Please design the inner half of the gearbox that drives one wheel of a teaching robot car; 80,000 a year. Datum: the axle is z, pointing to the wheel, with x toward the motor.

- The other half meets yours at z = -0.8. It has 1.9 mm locating holes at (-8.1, ±8.4) and bores for 2 x 12 mm tapping screws at (23.6, ±5.3), driven from your side.
- Axle: 6.6 mm journal down to z = -10, with an 8.6 mm flange facing you at z = -7.3. It takes about 6.5 N sideways, and 60 N endwise when the wheel is fitted.
- Idler pin: 2 mm, at x = 11.25, lower end at z = -10. Its gear starts at z = -5.
- Gears need 8.2 mm radius round both lines.
- Motor: axis along x at z = -0.8, 20 mm round, 15 mm over flats, 6 mm nose, front at x = 26.8.
- A 1 mm strap pulls toward +x at x = 31.5.
- A flat plate bears on z = -9.5 from x = 14.5 to 26.5, under M3 bolts at (20.5, ±8.7).
- A deck lies at y = -11.5 at two of the four wheels, and at y = 11.5 at the others.

The loads are small and the fits many, so this is an ABS moulding with 1.4 mm walls, thinning to 1.2 mm round the motor and 1.1 mm at its flat, drafted 0.5 degrees from the joint face.

The axle runs directly in a 6.8 mm bore. A boss makes it 2.4 mm long and gives the flange a thrust face 0.15 mm away. The idler pin sits 5 mm deep in a 2.1 mm blind seat. Its floor at z = -10 lies beyond the outer face, so a 2 mm pip outside closes it.

The motor lies in a half-round neck with a flat, which holds its first 11 mm and stops it turning. Two 1.8 mm pegs locate the other half.

The clamping plate covers the case screws, so their heads sink into wells 1.9 mm deep. The strap hook stands over a window in the neck, through which the mould forms the lip without a slide. The case is 23 mm high, and so rests on the deck. A lug with a 2.6 mm hole stands at the nose end.

CAD program (build123d, mm):

```python
"""Gear case."""

from math import radians, tan
from build123d import *

SIDES = (1, -1)
DRAFT = 0.5
SLOPE = tan(radians(DRAFT))
CASE_H, CASE_W, CASE_NOSE, CASE_END, CASE_CORNER = 23, 19, 11.2, 26.8, 4.5
CASE_WALL, SPLIT = 1.4, -0.8
NECK_END, NECK_D, NECK_W, MOTOR_PLAY = 38, 22.6, 17.4, 0.2
BOLT_X, BOLT_PITCH, BOLT_HOLE, BOLT_BOSS_D = 20.5, 17.4, 3.3, 5.5
CASE_SCREW_AT, CASE_SCREW_D, CASE_SCREW_BOSS_D = (23.6, 5.3), 2, 4.2
CASE_SCREW_WELL_D, CASE_SCREW_WELL = 4.1, 1.9
CORING_AT, CORING_D = (24.3, 8.9), 2.2
PEG_AT, PEG_D, PEG_L, PEG_BOSS_D = (-8.1, 8.4), 1.8, 2.2, 3.9
LUG, LUG_T, LUG_HOLE, PIP_D, PIP_H = 5, 2.5, 2.6, 4.2, 2
HOOK_X, HOOK_L, HOOK_W, HOOK_LIP, HOOK_H = 31.5, 2.5, 4, 1.2, 2.2
STRAP_T = 1
MOTOR_D = 20
MOTOR_FLATS = 15
MOTOR_NOSE_D = 6
PIN_D = 2
RUN = 0.2
SLIP = 0.1
END_PLAY = 0.15
LEAD_IN = 0.3
JOURNAL_D = 6.6
JOURNAL_END = 10
COLLAR_D = 8.6
MODULE = 0.5
PINION_TEETH = 15
WHEEL_TEETH = 30
CENTRES = MODULE * (PINION_TEETH + WHEEL_TEETH) / 2
CROWN_Z = -5
TRAIN_TOP = 7.3
SEAT_BOSS_D = 4.4
CROWN_SEAT = CROWN_Z - 0.05
PIN_FLOOR = -10
STUB_FLANGE_Z = -7.3
CASE_SCREWS = [(CASE_SCREW_AT[0], s * CASE_SCREW_AT[1]) for s in SIDES]
CASE_BOLTS = [(BOLT_X, s * BOLT_PITCH / 2) for s in SIDES]
CASE_PEGS = [(PEG_AT[0], s * PEG_AT[1]) for s in SIDES]


def profile(points, plane=Plane.XZ):
    area = sum(a[0] * b[1] - a[1] * b[0] for a, b in zip(points, [*points[1:], points[0]]))
    with BuildSketch(plane) as sketch:
        with BuildLine():
            Polyline(*(points if area > 0 else points[::-1]), close=True)
        make_face()
    return sketch.sketch


def oblong(x0, x1, y0, y1, z):
    return profile([(x0, y0), (x1, y0), (x1, y1), (x0, y1)], Plane.XY.offset(z))


def circles(centres, d, z=0, plane=Plane.XY):
    with BuildSketch(plane.offset(z)) as sketch:
        with Locations(*centres):
            Circle(d / 2)
    return sketch.sketch


def lead_in(d, z, way, x=0, y=0):
    """The chamfer at the mouth of a bore that runs from z the given way."""
    with BuildPart() as cone:
        extrude(circles([(x, y)], d + 2 * LEAD_IN, z), LEAD_IN + 0.1, dir=way, taper=45)
    return cone.part


DOWN = (0, 0, -1)
ORIGIN = [(0, 0)]


def bolt_holes(side):
    depth = CASE_W / 2 - side * SPLIT
    with BuildPart() as holes:
        extrude(circles(CASE_BOLTS, BOLT_HOLE + 2 * depth * SLOPE, SPLIT), depth, dir=(0, 0, side), taper=DRAFT)
    return holes.part


def gearbox_shell(side):
    """What both halves of the gearbox share; side is -1 toward the car's middle and 1 toward the wheel."""
    way, face, depth = (0, 0, side), side * CASE_W / 2, CASE_W / 2 - side * SPLIT
    motor_plane = Plane(origin=(0, 0, SPLIT), x_dir=(0, 1, 0), z_dir=(1, 0, 0))
    flat, seat_depth = SPLIT + side * NECK_W / 2, (MOTOR_FLATS + MOTOR_PLAY) / 2
    with BuildPart() as neck:
        extrude(oblong(CASE_END - 1, NECK_END, -CASE_H, CASE_H, SPLIT), NECK_W / 2, dir=way, taper=DRAFT)
        extrude(circles(ORIGIN, NECK_D, plane=motor_plane), NECK_END + 1, mode=Mode.INTERSECT)
    with BuildPart() as seat:
        extrude(oblong(CASE_END - seat_depth * SLOPE, NECK_END + 2, -CASE_H, CASE_H, SPLIT), seat_depth, dir=way, taper=DRAFT)
        extrude(circles(ORIGIN, MOTOR_D + MOTOR_PLAY, plane=motor_plane), NECK_END + 1, mode=Mode.INTERSECT)
    with BuildPart() as half:
        with BuildSketch(Plane.XY.offset(SPLIT)) as outline:
            with Locations((-CASE_NOSE, 0)):
                Rectangle(CASE_NOSE + CASE_END, CASE_H, align=(Align.MIN, Align.CENTER))
            fillet(outline.vertices().group_by(Axis.X)[0], CASE_CORNER)
        extrude(amount=depth, dir=way, taper=DRAFT)
        add(neck.part)
        add(seat.part, mode=Mode.SUBTRACT)
        with BuildSketch(Plane.XY.offset(SPLIT)) as room:
            with Locations((CASE_WALL - CASE_NOSE, 0)):
                Rectangle(CASE_NOSE + CASE_END - 2 * CASE_WALL, CASE_H - 2 * CASE_WALL, align=(Align.MIN, Align.CENTER))
            for s, peg, bolt, screw in zip(SIDES, CASE_PEGS, CASE_BOLTS, CASE_SCREWS):
                for at, size, toward in ((peg, PEG_BOSS_D, -1), (bolt, BOLT_BOSS_D, 1), (screw, CASE_SCREW_BOSS_D, 1)):
                    with Locations((at[0] + toward * size, at[1] + s * size)):
                        RectangleRounded(3 * size, 3 * size, size / 2, mode=Mode.SUBTRACT)
        extrude(amount=depth - CASE_WALL, dir=way, taper=DRAFT, mode=Mode.SUBTRACT)
        extrude(circles(ORIGIN, MOTOR_NOSE_D + MOTOR_PLAY, CASE_END - 2 * CASE_WALL, motor_plane), 3 * CASE_WALL, mode=Mode.SUBTRACT)
        # Plain bearing of the shaft
        thrust = TRAIN_TOP + END_PLAY if side > 0 else STUB_FLANGE_Z - END_PLAY
        extrude(circles(ORIGIN, COLLAR_D, thrust), JOURNAL_END - END_PLAY - abs(thrust), dir=way)
        extrude(circles(ORIGIN, JOURNAL_D + RUN), JOURNAL_END, dir=way, mode=Mode.SUBTRACT)
        add(lead_in(JOURNAL_D + RUN, thrust, way), mode=Mode.SUBTRACT)
        add(bolt_holes(side), mode=Mode.SUBTRACT)
        extrude(circles([(CORING_AT[0], s * CORING_AT[1]) for s in SIDES], CORING_D, SPLIT), depth - CASE_WALL - CASE_SCREW_WELL, dir=way, taper=DRAFT, mode=Mode.SUBTRACT)
        # Strap hook, over the window that moulds its lip
        lip, under = HOOK_X - HOOK_LIP, flat + side * (STRAP_T + 0.1)
        hook = [(HOOK_X, flat), (HOOK_X, under), (lip, under), (lip, flat + side * HOOK_H), (HOOK_X + 1, flat + side * HOOK_H), (HOOK_X + HOOK_L, flat)]
        extrude(profile(hook), HOOK_W / 2, both=True)
        extrude(oblong(lip - 0.3, HOOK_X, -HOOK_W / 2 - 0.3, HOOK_W / 2 + 0.3, flat), -side * 2 * CASE_WALL, mode=Mode.SUBTRACT)
    return half.part


face = -CASE_W / 2
with BuildPart() as case:
    add(gearbox_shell(-1))
    extrude(oblong(-CASE_NOSE - LUG, -CASE_NOSE + 0.5, -LUG / 2, LUG / 2, SPLIT), -LUG_T)
    extrude(circles([(-CASE_NOSE - LUG / 2, 0)], LUG_HOLE, SPLIT), -LUG_T, mode=Mode.SUBTRACT)
    extrude(circles([(CENTRES, 0)], PIP_D, face), -PIP_H)
    extrude(circles([(CENTRES, 0)], SEAT_BOSS_D, face + CASE_WALL), CROWN_SEAT - face - CASE_WALL, taper=DRAFT)
    extrude(circles([(CENTRES, 0)], PIN_D + SLIP, PIN_FLOOR), CASE_W / 2, mode=Mode.SUBTRACT)
    add(lead_in(PIN_D + SLIP, CROWN_SEAT, DOWN, CENTRES), mode=Mode.SUBTRACT)
    extrude(circles(CASE_PEGS, PEG_D, SPLIT), PEG_L)
    chamfer(case.edges().group_by(Axis.Z)[-1], 0.3)
    extrude(circles(CASE_SCREWS, CASE_SCREW_WELL_D + 2, face + 1), CASE_SCREW_WELL, taper=DRAFT)
    add(bolt_holes(-1), mode=Mode.SUBTRACT)
    extrude(circles(CASE_SCREWS, CASE_SCREW_WELL_D, face), CASE_SCREW_WELL, mode=Mode.SUBTRACT)
    extrude(circles(CASE_SCREWS, CASE_SCREW_D + RUN + 0.1, SPLIT), SPLIT - face, dir=DOWN, taper=DRAFT, mode=Mode.SUBTRACT)

result = case.part
```
